This panel closes the top of a robot's body behind the neck, and people will pick the robot up by it. Datum: the middle of the opening's front edge, level with the body's top; y runs rearward.

- The opening is 93 mm wide, runs back 89 mm to the body's open rear, and has 6 mm radii in its front corners.
- Along each side a rail sticks in by 2 mm. It lies 3 to 6 mm below the top and runs back to y 69.
- Two lugs have their rear faces on y 0, at x ±30. Each takes a 2.2 mm tapping screw from behind, 9 mm below the top.
- Five thin leads from the head come down at y 7.5, within 7 mm of the middle.
- The panel must come off for access to the electronics.
- Load: 20 N upward, possibly all on one side.
- Yearly need: 5.

Lifting decides this part. Two screws at the front edge alone would let the rear spring up, so each side has a hook 16 mm long that reaches 1.6 mm under the rail. The panel slides in from the open rear, and two tabs then meet the lugs and take the screws.

If one hook carries all 20 N, its 4 × 16 mm stem sees 1.8 MPa in bending and tension. Printed PLA bears that even across its layers.

The plate is 3 mm thick, flush with the body, and has 0.2 mm of play at each side. I print it with the top face on the bed, which leaves the visible side smooth; only the hooks' toes need support. A rounded notch of 12.5 mm radius in the front edge passes the head's leads, so the panel comes off without unplugging them.

CAD program (CadQuery, mm):

```python
"""Top panel. Its origin is the middle of its upper front edge."""

import math

import cadquery as cq

SIDES = (1, -1)  # left, right
TAP_HOLE = 2.6
PLAY = 0.2  # each side, round printed pieces
SHELL_HALF = 49.5
SHELL_BACK = 38
SHELL_TOP = 181
WALL = 3
BAY_HALF = SHELL_HALF - WALL
PANEL_FRONT, PANEL_T, PANEL_CORNER_R, NOTCH_R, NOTCH_BLEND = -51, 3, 6, 12.5, 4
LUG_X = 30
LUG_Z = 172
LUG_W = 8
LUG_T = 2
RAIL_W, HOOK_Y, HOOK_L, HOOK_T, HOOK_TOE = 2, 5, 16, 4, 2.8


def block(xs, ys, zs):
    """A box between two values on each axis."""
    size = (abs(b - a) for a, b in (xs, ys, zs))
    return cq.Workplane().box(*size).translate(tuple(sum(v) / 2 for v in (xs, ys, zs)))


def about(middle, size):
    return middle - size / 2, middle + size / 2


length, half = SHELL_BACK - PANEL_FRONT, BAY_HALF - PLAY
screw_z = LUG_Z - SHELL_TOP
notch_y = 1
notch_x = math.sqrt(NOTCH_R**2 - notch_y**2)  # where the notch meets the front edge

panel = (
    cq.Workplane("XY")
    .moveTo(-half, length)
    .lineTo(half, length)
    .lineTo(half, 0)
    .lineTo(notch_x, 0)
    .threePointArc((0, notch_y + NOTCH_R), (-notch_x, 0))
    .lineTo(-half, 0)
    .close()
    .extrude(-PANEL_T)
)
panel = panel.edges("|Z and <Y").edges("<X or >X").fillet(PANEL_CORNER_R + PLAY)
panel = (
    panel.edges("|Z")
    .edges(cq.selectors.BoxSelector((-NOTCH_R, -0.5, -PANEL_T), (NOTCH_R, 0.5, 0)))
    .fillet(NOTCH_BLEND)
)

hook_x, hook_y, toe_z = BAY_HALF - RAIL_W - 2 * PLAY, about(HOOK_Y - PANEL_FRONT, HOOK_L), -PANEL_T - WALL - 2 * PLAY
for s in SIDES:  # screw tabs in front, and hooks under the rails, so that the robot can be lifted by the panel
    panel = (
        panel.union(block(about(s * LUG_X, LUG_W + 4), (0, LUG_T), (screw_z - LUG_W / 2, -PANEL_T)))
        .cut(cq.Workplane("XZ").center(s * LUG_X, screw_z).circle(TAP_HOLE / 2).extrude(-LUG_T))
        .union(block((s * (hook_x - HOOK_T), s * hook_x), hook_y, (toe_z - HOOK_TOE, -PANEL_T)))
        .union(block((s * hook_x, s * (hook_x + RAIL_W)), hook_y, (toe_z - HOOK_TOE, toe_z)))
    )

result = panel
```
